What is wanted is the cross pin on which a sprung suction pad hangs and rocks by 5° each way. It passes through a tube 20 mm wide outside with 2 mm walls, riding in slots 8.4 mm wide, and through a plain bush of 8 mm bore and 8 mm length at the middle; it must not walk out of them. A coil spring of 34 mm inside diameter surrounds the tube concentrically and must not be touched. The proof load is 400 N from the bush to the two walls, in wet, alkaline surroundings, and 800 pins are used a year.

The pin must bear on both walls at full diameter and not walk out into the spring. A headed pin with a DIN 6799 clip of size 6 does both, turned from 304 bar.

The shank is 7.95 mm, 0.05 mm under the bush. Half the load on each wall gives a moment of 200 x 9 - 200 x 2 = 1,400 N mm and 28 MPa in bending.

The head is 12 mm across, wider than the 8.4 mm slot, and 2 mm thick. From head to clip there are 20.6 mm, so the 20 mm tube has 0.3 mm free on each side and slides without being pinched. The groove is 6 mm in diameter and 0.75 mm wide for the 0.7 mm clip, with a 2.5 mm tail behind it to back the clip.

Centred on the tube, the pin's farthest corner, at the tail, reaches 13.9 mm from the spring's axis, inside its 17 mm radius. A 1 mm chamfer on the tail leads the pin through slot and bush.

The model, in build123d:

```python
"""Pivot pin. Clevis pin on which the pad hangs; z = 0 is the underside of its head."""

from build123d import *

GUIDE_W = 20
PIVOT_D = 8
PIVOT_PLAY = 0.05
PIVOT_FLOAT = 0.3
PIVOT_HEAD, PIVOT_HEAD_H, PIVOT_EDGE, PIVOT_TAIL, PIVOT_LEAD = 12, 2, 0.5, 2.5, 1  # head and clip stand out of the guide's sides, inside the spring
CLIP_BORE = 6
CLIP_T = 0.7
CLIP_PLAY = 0.05
PIVOT_GRIP = GUIDE_W + 2 * PIVOT_FLOAT
ON_BASE = (Align.CENTER, Align.CENTER, Align.MIN)
HANGING = (Align.CENTER, Align.CENTER, Align.MAX)
PIVOT_R, GROOVE_END = (PIVOT_D - PIVOT_PLAY) / 2, PIVOT_GRIP + CLIP_T + CLIP_PLAY
PIVOT_LENGTH = GROOVE_END + PIVOT_TAIL

with BuildPart() as pin:
    Cylinder(PIVOT_HEAD / 2, PIVOT_HEAD_H, align=ON_BASE)
    Cylinder(PIVOT_R, PIVOT_LENGTH, align=HANGING)
    chamfer(pin.edges().group_by(Axis.Z)[0], PIVOT_LEAD)
    chamfer(pin.edges().group_by(Axis.Z)[-1], PIVOT_EDGE)
    with BuildSketch(Plane.XY.offset(-GROOVE_END)):
        Circle(PIVOT_D)
        Circle(CLIP_BORE / 2, mode=Mode.SUBTRACT)
    extrude(amount=CLIP_T + CLIP_PLAY, mode=Mode.SUBTRACT)

result = pin.part
```
